We need 3.6 million of these sheets a year, 72 for each rotor. They form a core 36 mm long that carries the magnets of a servo motor and passes 3.8 N m to the shaft, at up to 5000 rpm.

The shaft's seat is 16.03 across, with one slot 3 wide and 1.2 deep along it. Twenty magnets, 8.2 wide and 2.8 thick, sit round the core in two rows of ten, each row on half its length. Their curved backs need a core diameter of 28.8. The rear row must stand 3° round from the front row, and each magnet must find its place without a gauge. One sheet design must serve both rows.

Each half of the core must be handled as one piece. On its end faces, keep anything raised outside radius 11, where a ring bears.

The sheet is stamped from 0.5 mm M400-50A, with bore and rim cut in one stroke so that they run true.

A tab 2.9 wide and 1 high enters the shaft's slot. At 3.8 N m the 72 tabs share about 510 N, or some 16 MPa on their flanks. The bore is 16.00, a 0.03 press fit.

The poles are set 1.5° off the tab. Turning the rear half of the core over puts them 1.5° off the other way, which makes the 3° with one die.

Between the magnets stand ten nubs, 0.8 high, that leave seats 8.3 wide. Five half-sheared pegs, 1.5 across and 0.25 high, fit the pits of the next sheet and hold each half together. They lie at radius 12.2 under every second pole, so they begin at 11.45, clear of the ring.

The model, in FreeCAD:

```python
"""Rotor lamination. The poles stand half the stagger off the tab: the rear half of the stack is turned over."""

import math
import FreeCAD as App
import Part
from FreeCAD import Vector

SHEET_T = 0.5
POLES = 10
STAGGER = 3
POLE_ANGLES = [90 + STAGGER / 2 + 360 / POLES * k for k in range(POLES)]
CORE_OD, CORE_BORE = 28.8, 16
NUB_H = 0.8  # between the magnets
TAB_W, TAB_H = 2.9, 1
INTERLOCK_R, INTERLOCK_D, INTERLOCK_H, INTERLOCK_ANGLES = 12.2, 1.5, 0.25, POLE_ANGLES[1::2]  # half-sheared pegs under five poles; each sits in the next sheet's pit
MAGNET_W = 8.2
MAGNET_SEAT = MAGNET_W + 0.1


def polar(radius, angle):
    return Vector(radius * math.cos(math.radians(angle)), radius * math.sin(math.radians(angle)), 0)


# Outline: a core arc under each magnet, then a nub with sides parallel to the magnets
core_r = CORE_OD / 2
nub_r = core_r + NUB_H
core_half = math.degrees(math.asin(MAGNET_SEAT / 2 / core_r))
nub_half = math.degrees(math.asin(MAGNET_SEAT / 2 / nub_r))
pitch = 360 / POLES

edges = []
for a in POLE_ANGLES:
    seat_start = polar(core_r, a - core_half)
    seat_end = polar(core_r, a + core_half)
    nub_start = polar(nub_r, a + nub_half)
    nub_end = polar(nub_r, a + pitch - nub_half)
    next_seat = polar(core_r, a + pitch - core_half)
    edges += [
        Part.Arc(seat_start, polar(core_r, a), seat_end).toShape(),
        Part.LineSegment(seat_end, nub_start).toShape(),
        Part.Arc(nub_start, polar(nub_r, a + pitch / 2), nub_end).toShape(),
        Part.LineSegment(nub_end, next_seat).toShape(),
    ]
sheet = Part.Face(Part.Wire(edges)).extrude(Vector(0, 0, SHEET_T))

# Bore with the tab
bore_r = CORE_BORE / 2
tab_x = TAB_W / 2
tab_root = math.sqrt(bore_r**2 - tab_x**2)
tab_tip = bore_r - TAB_H
right_root, left_root = Vector(tab_x, tab_root, 0), Vector(-tab_x, tab_root, 0)
right_tip, left_tip = Vector(tab_x, tab_tip, 0), Vector(-tab_x, tab_tip, 0)
bore = Part.Wire([
    Part.Arc(left_root, Vector(0, -bore_r, 0), right_root).toShape(),
    Part.LineSegment(right_root, right_tip).toShape(),
    Part.LineSegment(right_tip, left_tip).toShape(),
    Part.LineSegment(left_tip, left_root).toShape(),
])
lamination = sheet.cut(Part.Face(bore).extrude(Vector(0, 0, SHEET_T)))

for a in INTERLOCK_ANGLES:
    pos = polar(INTERLOCK_R, a)
    peg = Part.makeCylinder(INTERLOCK_D / 2, INTERLOCK_H, pos + Vector(0, 0, SHEET_T))
    pit = Part.makeCylinder(INTERLOCK_D / 2, INTERLOCK_H, pos)
    lamination = lamination.fuse(peg).cut(pit)

result = lamination.removeSplitter()
Part.show(result)
```
